Everything in a 63 kg indoor robot bolts to this plate. Fifty a year. Datum: middle line, x back; each point counts at ±y.

Screws passing through:
- M6, wheel mounts: x = -140 and -108, y = 136 and 160
- M6, tail bar: (124, 26), (178, 26)
- M5, frame posts: (-70, 150), (110, 150)
- M5, belly posts: (-152, 70), (-4, 108)
- M4, speakers: (14, 48), (102, 48)

Screws ending in the plate:
- M5: (30, 220), (-42, 150), (82, 150)
- M4: (-166, 165), (-16, 205), (-90, 75), (2, 0); on the right only (-24, 19), (-24, 71)

Bracket tabs, 6 mm wide, enter at (-56, 150) and (96, 150). Cables rise at (80, 115) through 32 mm grommets, tied down beside them.

Wheel housings fill x = -200 to -48 beyond y = 178. The castor pushes up with 400 N at most at x = 351, through the tail bar, which starts at x = 40.

All the neighbours meet a flat face, so a flat plate does the job with no bend or weld to upset their positions. I cut it by laser from 5 mm S235, then drill and tap it and powder coat it.

The thickness comes from the threads as much as the load: 5 mm gives an M5 screw six turns, so no loose nuts are needed there. In aluminium these threads would wear sooner.

For bending I take the worst case, with no help from the frame. The castor gives 400 N x 459 mm = 184 Nm at the wheel mounts' rear screws. Less their four holes the plate is 326 mm wide there, so 184 Nm / 1,360 mm3 = 135 MPa against 235.

The outline stays at y = 176 beside the wheel housings. Behind them, from x = -44, it steps out to 246 to reach the screws at 205 and 220, then narrows to 120 mm at the tail. Corners are R10. Two 6 mm holes beside each grommet take a cable tie.

CAD program (build123d, mm):

```python
"""Base plate."""

from math import cos, radians, sin
from build123d import *

AXLE_X = -124
CLEAR = {3: 3.4, 4: 4.5, 5: 5.5, 6: 6.6, 8: 9.0}
GROMMET_D = 32
TIE_HOLE = 6


def both_sides(*points):
    return [(x, side * y) for x, y in points for side in (-1, 1)]


BASE_Z, BASE_T = 149, 5
BASE_TOP = BASE_Z + BASE_T
BASE_OUTLINE = [(-182, 176), (-44, 176), (-44, 246), (62, 236), (140, 176), (194, 60)]
BLOCK_Y = 148
BLOCK_HOLES = both_sides((-16, 12), (16, 12))
ARCH_SCREWS = [(-166, 165), (-16, 205)]
TAIL_BOLTS = both_sides((124, 26), (178, 26))
SPEAKERS = both_sides((58, 48))
REAR_SPACER = (2, 0)
PAN_POSTS = both_sides((-152, 70), (-4, 108))
LOOMS = both_sides((80, 115))  # where the cables climb from sheet to sheet
PROFILE, POST_X, POST_Y = 20, (-70, 110), 150
POSTS = both_sides(*((x, POST_Y) for x in POST_X))
CORNER_HOLE = 18
CORNER_TAB_AT = 4
TAB_HOLE = 7
LOWER_LUG = (30, 220)
EAR, EAR_T = 6, 3
UNITS = {
    "Link fuse holder": ((30, 28, 20), (60, 58)),
    "Brake reserve": ((84, 56, 36), (61, -14)),
    "Inertial sensor": ((36, 30, 16), (-50, -84)),
    "Contactor": ((78, 48, 42), (136, 84)),
    "Fuse block": ((70, 84, 30), (140, -13)),
    "Converter": ((70, 60, 30), (-50, 0)),
    "Navigation computer": ((120, 100, 52), (185, -130)),
    "Face computer": ((120, 100, 36), (185, 130)),
    "Router": ((90, 54, 30), (-8, -134)),
    "Amplifier": ((80, 54, 30), (-8, 134)),
    "Laser scanner": ((56, 56, 20), (-234, 0)),
    "Speaker": ((76, 76, 64), SPEAKERS[0]),
    "Wheel driver": ((97, 138, 31), (-90, 0)),
    "Voltage clamp": ((60, 40, 25), (-24, 45)),
    "Microphone array": ((20, 64, 8), (134, 0)),
}
CROSSWISE = ("Converter", "Brake reserve", "Laser scanner")
FLIP = Rot(180, 0, 0)


def circle_of(count, diameter, start=0):
    return [(diameter / 2 * cos(radians(start + 360 * k / count)), diameter / 2 * sin(radians(start + 360 * k / count))) for k in range(count)]


def at(points, z=0, plane=Plane.XY):
    return [plane.location * Pos(x, y, z) for x, y in points]


def on(places, *inner):
    """The inner places, within each of the outer ones."""
    return [place * spot for place in places for spot in inner]


def under(points, z=0, plane=Plane.XY):
    return on(at(points, z, plane), FLIP)


def plan(places):
    return [(place.position.X, place.position.Y) for place in places]


def ears(name, *middles):
    size, middle = UNITS[name]
    pair = circle_of(2, size[1] + 2 * EAR, 0 if name in CROSSWISE and not middles else -90)
    return [(x + u, y + v) for x, y in middles or [middle] for u, v in pair]


def tie_holes(grommets):
    """Two beside each grommet, for the cable tie that takes the pull off the plugs."""
    return [(x - GROMMET_D / 2 - 10, y + side * 6) for x, y in grommets for side in (-1, 1)]


SPACER_FEET = under(ears("Wheel driver"), BASE_Z - EAR_T) + under([REAR_SPACER], BASE_Z)  # the front two hold the wheel driver too


def mirrored_outline(half, corner):
    with BuildSketch() as outline:
        Polygon(*[(x, -y) for x, y in half], *reversed(half), align=None)
        fillet(outline.vertices(), corner)
    return outline.sketch


BLOCK_BOLTS = [(AXLE_X + x, side * BLOCK_Y + y) for side in (-1, 1) for x, y in BLOCK_HOLES]
POST_FEET = [Pos(x, y, BASE_TOP) * Rot(0, 0, 180 * (x > 0)) * Pos(PROFILE / 2, 0) for x, y in POSTS]  # where the corner brackets stand
SPEAKER_PLACES = [Pos(x, y, BASE_Z) * Rot(0, 0, 90 if y > 0 else -90) * FLIP for x, y in SPEAKERS]
SPEAKER_SEATS = on(SPEAKER_PLACES, *at(ears("Speaker", (0, 0)), EAR_T))
SPEAKER_BOLTS = plan(SPEAKER_SEATS)
BASE_THREADS = {4: plan(SPACER_FEET) + ears("Voltage clamp") + both_sides(*ARCH_SCREWS), 5: both_sides(LOWER_LUG) + plan(on(POST_FEET, Pos(CORNER_HOLE, 0)))}

with BuildPart() as plate:
    with BuildSketch():
        add(mirrored_outline(BASE_OUTLINE, 10))
        for d, points in [(CLEAR[6], BLOCK_BOLTS + TAIL_BOLTS), (CLEAR[5], POSTS + PAN_POSTS), (CLEAR[4], SPEAKER_BOLTS), (TAB_HOLE, plan(on(POST_FEET, Pos(CORNER_TAB_AT, 0)))), (GROMMET_D, LOOMS), (TIE_HOLE, tie_holes(LOOMS)), *BASE_THREADS.items()]:
            with Locations(*points):
                Circle(d / 2, mode=Mode.SUBTRACT)
    extrude(amount=BASE_T)

result = plate.part
```
